A chain runs up from a gearmotor to a shaft under a conveyor cover. Its guard has a flat front plate, cut to suit your part. You design the wall round the chain.

Datum: the motor shaft's axis; x toward the conveyor rail, z up.
- Chain's outer edge: radius 53 round the motor shaft, and 36 round the upper shaft, 234 above.
- Rail: outer face at x 95, underside at z 8.
- Tray above, with a slot for the chain: underside at z 176.
- Front plate's rear face: 22 in front of the chain's middle. Gear case: 35 behind it, with a radius of 85 round the motor shaft.
- Fixed plate that closes the back above the gear case: 27 to 33 behind the chain's middle, from z 20 up to the tray. It reaches from the rail to x -77 at its foot and x -49 at the tray.

Leave no gap over 6 mm to rail, tray or gear case, and keep 8 mm clear of the chain. It comes off with the front plate. Two per machine, 24 a year.

The wall follows the chain as a U: round under the motor sprocket, with one side up to the tray and the other up to the rail. All its joints are tangent, so a laser-cut strip of 2 mm S235, about 446 x 54, is simply rolled. It has no sharp folds and welds to the front plate along one edge.

The inner radius of 80 leaves 27 round the chain. The outer side leans in by 10°, as the chain narrows toward the smaller upper sprocket. About 10 mm is left at the top, where the band ends 4 below the tray. On the other side a 40 mm tail leans out by 16° and ends 5.2 from the rail.

The 54 width reaches from the front plate to 32 behind the chain's middle. That stops 3 short of the gear case, so the guard comes off without touching it. Above the case the band laps 5 over the edge of the fixed plate, 1 clear of it, so the guard first comes 7 forward, then 12 out from the rail and down.

The 6 mm limit at the tail's tip sets both the tail and the width. A 48 mm tail at 20° on a strip 52 wide would end closer to the rail, but its tip would stand 8 outside the round gear case and 5 in front of it. That would leave a gap of almost 10 below the fixed plate. This tip stands 4.4 outside the case and 3 in front of it, a gap of 5.4, and ends 3.6 below the fixed plate.

The part in CadQuery (millimetres):

```python
"""Guard band.

The origin is on the motor shaft's axis. x points to the rail and y up (the brief's z); z runs forward from the band's rear edge to the front plate.
"""

import math
import cadquery as cq


def polar(length, angle):
    """(x, y) at an angle from upright, positive toward the rail."""
    return length * math.sin(math.radians(angle)), length * math.cos(math.radians(angle))


GUARD_R = 82
GUARD_TAPER = 10
GUARD_T = 2
GUARD_W = 54
GUARD_STRAIGHT, GUARD_TAIL, GUARD_TAIL_LEAN = 160, 40, 16  # the tail's tip lies within 6 of both rail and gear case

inner = GUARD_R - GUARD_T
band = (
    cq.Workplane("XY")
    .moveTo(*polar(GUARD_R, GUARD_TAPER - 90))
    .threePointArc((0, -GUARD_R), polar(GUARD_R, GUARD_TAIL_LEAN + 90))
    .line(*polar(GUARD_TAIL, GUARD_TAIL_LEAN))
    .line(*polar(-GUARD_T, GUARD_TAIL_LEAN + 90))
    .line(*polar(-GUARD_TAIL, GUARD_TAIL_LEAN))
    .threePointArc((0, -inner), polar(inner, GUARD_TAPER - 90))
    .line(*polar(GUARD_STRAIGHT, GUARD_TAPER))
    .line(*polar(GUARD_T, GUARD_TAPER - 90))
    .close()
    .extrude(GUARD_W)
)

result = band
```
